You're designing the input shaft of a small 80:1 gear in a robot's wrist. A belt pulley turns it from outside. Zero is the inner face of the outer bearing, outward positive.

- Outer bearing, 15 mm bore: 0 to +7. Its inner ring's face ends at 19.2 mm diameter.
- Lip seal for a 20 mm track: −4 to 0, its lip near −3.
- Gear hub, 8 mm bore, 2 mm keyway: −14.5 to −4.5.
- A 13 mm spacer and a 0.5 mm shim, then an 8 mm bearing: −32.1 to −28.1.
- Pulley, 8 mm bore, 2 mm keyway, hub 18 mm: +7 to +17, with a retaining disc on its end.

The parts slide on from both ends. Peak torque is 0.54 N m at up to 5,500 rpm. The belt pulls with about 100 N at +13.5. It runs in grease. 1,500 a year.

Since parts come on from both ends, the thickest place is in the middle and the shaft steps down either way. It is turned from C45. At 5,500 rpm a 20 mm track moves at 5.8 m/s, so that track is hardened and ground.

The 20 mm collar runs from −4.5 to −1.8, and the gear hub stops against it. Then it tapers to 18 mm at 0, so that it bears on the bearing's inner ring and stays off the seal beyond 19.2 mm. The 15 mm seat ends 0.3 mm short of the bearing's outer face. That way the pulley clamps the ring and not the shaft. The end is 0.5 mm short of the pulley for the same reason, with an M3 thread for the disc's screw.

The seal comes on over the collar from outside. A square step with a 0.3 mm chamfer would only lead it in from 19.4 mm, and could fold or cut the lip. That is why the taper is a cone over 1.8 mm, at 29° to the axis, polished smooth where it meets the track. It still leaves the lip near −3 on the full track.

Both 8 mm ends have a key seat of 2 by 6 mm, 1.2 deep. Peak torque presses the key's straight side with about 42 MPa. At the outer step the belt bends the shaft at about 14 MPa.

CAD program (CadQuery, mm):

```python
"""Bend shaft. z runs outward from the wrist's centre; the outer bearing's inner face, the brief's zero, lies at z = 47.5."""

from math import radians, tan
import cadquery as cq

BEND_INPUT_SEAL = (20, 28, 4)
WAVE_17_LENGTH = 24.5
WAVE_17_CAM_Z = 1.5
HUB_LENGTH = 10
KEY = 2
KEY_LENGTH = 6
KEY_DEPTH = 1.2
INPUT_BEARING = (15, 28, 7)
SMALL_BEARING = (8, 16, 5)
PILOT_BEARING = (8, 16, 4)
PULLEY_Y = 54.5
SHIM = 0.5
BEND_CUP_Y = 20
BEND_SPLINE_Y = BEND_CUP_Y + WAVE_17_LENGTH
SHAFT_D = SMALL_BEARING[0]
BEND_PLAY = 0.1  # the bend shaft's end play, set by picking its shim
BEND_BEARING_Y = BEND_CUP_Y - SHIM - BEND_PLAY - PILOT_BEARING[2]
INPUT_BEARING_Y = PULLEY_Y - INPUT_BEARING[2]
SHAFT_END = PULLEY_Y + HUB_LENGTH - 0.5
SHAFT_START = BEND_BEARING_Y + BEND_PLAY
COLLAR_START = BEND_SPLINE_Y - WAVE_17_CAM_Z
SEAT_END = PULLEY_Y - 0.3
EDGE = 0.3
# Cuts the collar to a cone, 18 at the bearing and 20 from 1.8 further in, that leads the seal's lip on; the cut runs on past both ends. Polish it into the track
SEAL_CONE = [(8, INPUT_BEARING_Y + 1.8), (11, INPUT_BEARING_Y - 3.6), (11, INPUT_BEARING_Y + 1.8)]  # radius, z
PULLEY_KEY = PULLEY_Y + HUB_LENGTH / 2
BEND_KEYS = (37.5, PULLEY_KEY)

THREAD_D = 3
THREAD_DEPTH = 7
PITCH = 0.5  # ISO coarse thread


def spin(points):
    """Revolves (radius, z) points about z."""
    return cq.Workplane("XZ").polyline(points).close().revolve(360, (0, 0), (0, 1))


r = SHAFT_D / 2
collar_r = BEND_INPUT_SEAL[0] / 2
seat_r = INPUT_BEARING[0] / 2

shaft = spin([
    (0, SHAFT_START),
    (r - EDGE, SHAFT_START),
    (r, SHAFT_START + EDGE),
    (r, COLLAR_START),
    (collar_r - EDGE, COLLAR_START),
    (collar_r, COLLAR_START + EDGE),
    (collar_r, INPUT_BEARING_Y),
    (seat_r, INPUT_BEARING_Y),
    (seat_r, SEAT_END - EDGE),
    (seat_r - EDGE, SEAT_END),
    (r, SEAT_END),
    (r, SHAFT_END - EDGE),
    (r - EDGE, SHAFT_END),
    (0, SHAFT_END),
])

key_seats = (
    cq.Workplane("YZ", origin=(r - KEY_DEPTH, 0, 0))
    .pushPoints([(0, z) for z in BEND_KEYS])
    .slot2D(KEY_LENGTH, KEY, 90)
    .extrude(KEY)
)

thread_r = THREAD_D / 2
core = (THREAD_D - PITCH) / 2
thread_end = SHAFT_END - THREAD_DEPTH
drill_end = thread_end - 3 * PITCH
end_thread = spin([
    (0, SHAFT_END + 0.5),
    (thread_r, SHAFT_END + 0.5),
    (thread_r, thread_end),
    (core, thread_end),
    (core, drill_end),
    (0, drill_end - core * tan(radians(20))),
])

result = shaft.cut(spin(SEAL_CONE)).cut(key_seats).cut(end_thread)
```
